Fingers need something to hold on a filter slide that sticks out of a microscope's side. The slide is a metal bar, 8 mm thick and 35 high with 3 mm corner radii, and its end stands 10 mm out from the seat when pushed in. The seat is a flat recess in the housing, 16 wide and 46 high with 3.5 mm corners, 1.2 mm deep at the bottom and running out at the top, since the wall leans. Your part must come to rest on its floor, since that is the slide's inner stop. A second slide sits 29 mm away, and a gloved finger has to fit between the two. A spring detent makes the pull up to 15 N. The part never has to come off the bar. Two per microscope: 300 a year. It should look dark beside a white housing.

The seat sets the outline. At 14 x 40 mm, with 3 mm corners, the grip drops into the recess with 1 mm free on each side and 3 above and below. It leaves 15 mm to its neighbour for a finger.

It stands 15.5 mm out from the seat's floor. A socket of 8.5 x 35.5 mm, 10 deep, takes the bar's end and leaves 5.5 mm of solid front. Powder printing holds only about ±0.3 mm, so a socket of 8.2 mm could come out 0.1 mm narrower than the bar, while this one stays at least 0.2 mm wider. It is masked when the grip is painted, since paint would take up that room. The bar is cemented in: about 800 mm² of joint carries 15 N at 0.02 MPa.

Each flank has a shallow recess, 22 x 8 mm and 1 deep, so that fingertips don't slip off. The wall there is 1.75 mm. The front edges are rounded to 1 mm.

PA12, powder printed and painted dark, suits a socketed shape in this number without a mould.

CAD program (OpenSCAD, mm):

```openscad
// Slider grip. The seat's floor is at y = -43.5, and the grip stands out from it along -y; z is up, and the bar's middle is at x = z = 0.

$fn = 96;
eps = 0.01;

SIDES = [-1, 1];

SLIDER_THICK = 8;
SLIDER_HIGH = 35;
SLIDER_SEAT = 43.5;
SLIDER_TANG = 10;

GRIP_THICK = 14;
GRIP_HIGH = 40;
GRIP_DEEP = 15.5;
GRIP_CORNER = 3;
GRIP_FILLET = 1;
RECESS_DEEP = 1;

module box(u0, u1, v0, v1, radius) {
    translate([u0 + radius, v0 + radius])
        offset(r = radius)
            square([u1 - u0 - 2 * radius, v1 - v0 - 2 * radius]);
}

// A corner of the grip, with its outer end rounded over.
module grip_post() {
    rotate_extrude()
        hull() {
            square([GRIP_CORNER, GRIP_DEEP - GRIP_FILLET]);
            square([GRIP_CORNER - GRIP_FILLET, GRIP_DEEP]);
            translate([GRIP_CORNER - GRIP_FILLET, GRIP_DEEP - GRIP_FILLET])
                circle(GRIP_FILLET);
        }
}

module grip_body() {
    translate([0, -SLIDER_SEAT, 0])
        rotate([90, 0, 0])
            hull()
                for (x = SIDES, z = SIDES)
                    translate([x * (GRIP_THICK / 2 - GRIP_CORNER), z * (GRIP_HIGH / 2 - GRIP_CORNER), 0])
                        grip_post();
}

module slider_slot(grow) {
    box(-SLIDER_THICK / 2 - grow, SLIDER_THICK / 2 + grow,
        -SLIDER_HIGH / 2 - grow, SLIDER_HIGH / 2 + grow, 3 + grow);
}

module slider_grip() {
    difference() {
        grip_body();

        // takes the bar even if it prints 0.3 narrow; masked from paint
        translate([0, -SLIDER_SEAT + eps, 0])
            rotate([90, 0, 0])
                linear_extrude(SLIDER_TANG + eps)
                    slider_slot(0.25);

        // finger recesses
        for (side = SIDES)
            translate([side > 0 ? GRIP_THICK / 2 - RECESS_DEEP : -GRIP_THICK / 2 - eps, 0, 0])
                rotate([90, 0, 90])
                    linear_extrude(RECESS_DEEP + eps)
                        box(-SLIDER_SEAT - 13, -SLIDER_SEAT - 5, -11, 11, 2);
    }
}

slider_grip();
```
